This closes the head of a small air pump, 20 mm square, and leads the air to two hoses. Zero lies on the pump's shaft, 18.1 mm below the centre of the cover's joint face. Four 2.2 mm tapping screws with heads 4.2 mm across and 1.8 high pass through at 7.75 mm each way. A rubber valve sheet, 16 x 7.2 mm, is clamped under the cover, centred 3 mm toward the hose side. Its two flaps, 3 mm across, lie 4.4 mm left and right of centre: the left one must close a port in the cover, the right one opens upward and needs a space 4.8 mm across. The hoses, 2.5 mm bore and 4 outside, leave side by side from one edge. Ribs of the housing stand 4 mm above the joint face. Pressure reaches 30 kPa either way. Quantity: 30,000 a year.

The cover is 3.6 mm thick, just enough to hold both hose barbs inside the 4 mm allowed. It is moulded in acetal, parted through the barbs' middle, and one slide cores both.

On the left a 1.8 mm port leaves the flap 0.6 mm of seat all round. On the right a pocket 4.8 mm across and 2.5 deep lets the flap swing up. Each barb's bore runs in until it meets its port.

The barbs stand 7.6 mm apart, which leaves about 3 mm between the stretched hoses. Their crests are 3.25 mm, 30% over the hose's bore.

The corners are cut down by 2.6 mm, so the screw heads sit 0.8 mm below the top and stay clear of the housing. The 1 mm left under each head carries the clamping force, and the thick middle keeps the valve sheet evenly pressed.

The part in FreeCAD (millimetres):

```python
"""Pump cover. The joint face lies at z = 18.1 (FLAP_Z), its centre at x = y = 0; the hoses leave toward +y."""

import FreeCAD as App
import Part
from FreeCAD import Vector

SCREW_CLEAR = 2.4
BARB_L = 5.5
BARB_D = 2.9
BARB_CREST = 3.25
BARB_BORE = 1.3
HEAD_W, HEAD_SCREWS, HEAD_NOTCH, PUMP_BARB_X = 20, 15.5, 2.6, 3.8
FLAP_Z = 18.1
HEAD_Z = 21.7
FLAP_X = 4.4
FLAP_Y = 3
FLAP_ROOM = 4.8
FLAP_PORT = 1.8
CORNERS = [(sx * HEAD_SCREWS / 2, sy * HEAD_SCREWS / 2) for sx in (-1, 1) for sy in (-1, 1)]
FLAPS = [(-FLAP_X, FLAP_Y), (FLAP_X, FLAP_Y)]  # inlet, outlet
PUMP_PORTS = [Vector(s * PUMP_BARB_X, HEAD_W / 2, (FLAP_Z + HEAD_Z) / 2) for s in (-1, 1)]


def rounded_block(x, y, z, width, height, radius):
    """A square block centred on x, y and standing on z, its upright edges rounded."""
    block = Part.makeBox(width, width, height, Vector(x - width / 2, y - width / 2, z))
    upright = [e for e in block.Edges if abs(e.CenterOfMass.z - (z + height / 2)) < 1e-6]
    return block.makeFillet(radius, upright)


def barb(place):
    """A hose barb along +y, rooted 0.5 in the piece."""
    out = Vector(0, 1, 0)
    root = Part.makeCylinder(BARB_D / 2, 3, place - out * 0.5, out)
    return root.multiFuse([
        Part.makeCone(BARB_D / 2, BARB_CREST / 2, 0.2, place + out * 2.5, out),
        Part.makeCone(BARB_CREST / 2, BARB_D / 2, BARB_L - 0.4 - 2.7, place + out * 2.7, out),
        Part.makeCone(BARB_D / 2, (BARB_D - 0.4) / 2, 0.4, place + out * (BARB_L - 0.4), out),
    ])


def barb_bore(place, depth):
    """The bore of a hose barb, going on into the piece."""
    out = Vector(0, 1, 0)
    return Part.makeCone((BARB_BORE - 0.25) / 2, BARB_BORE / 2, depth + BARB_L, place - out * depth, out)


def head_plate(z, thickness, hole):
    """One layer of the pump's head, with the holes of its four screws."""
    plate = rounded_block(0, 0, z, HEAD_W, thickness, (HEAD_W - HEAD_SCREWS) / 2)
    for x, y in CORNERS:
        plate = plate.cut(Part.makeCone((hole - 0.1) / 2, (hole + 0.12) / 2, 10.5, Vector(x, y, z - 4.5)))
    return plate


cover = head_plate(FLAP_Z, HEAD_Z - FLAP_Z, SCREW_CLEAR)
for sx in (-1, 1):
    for sy in (-1, 1):
        seat = rounded_block(sx * HEAD_W / 2, sy * HEAD_W / 2, HEAD_Z - HEAD_NOTCH, 9.2, HEAD_NOTCH, 2.3)
        cover = cover.cut(seat)  # screw seats
for (x, y), d, port in zip(FLAPS, (FLAP_PORT, FLAP_ROOM), PUMP_PORTS):
    cover = cover.cut(Part.makeCone(d / 2, (d - 0.1) / 2, 2.5, Vector(x, y, FLAP_Z)))
    cover = cover.fuse(barb(port))
    cover = cover.cut(barb_bore(port, HEAD_W / 2 - FLAP_Y))

result = cover.removeSplitter()
Part.show(result)
```
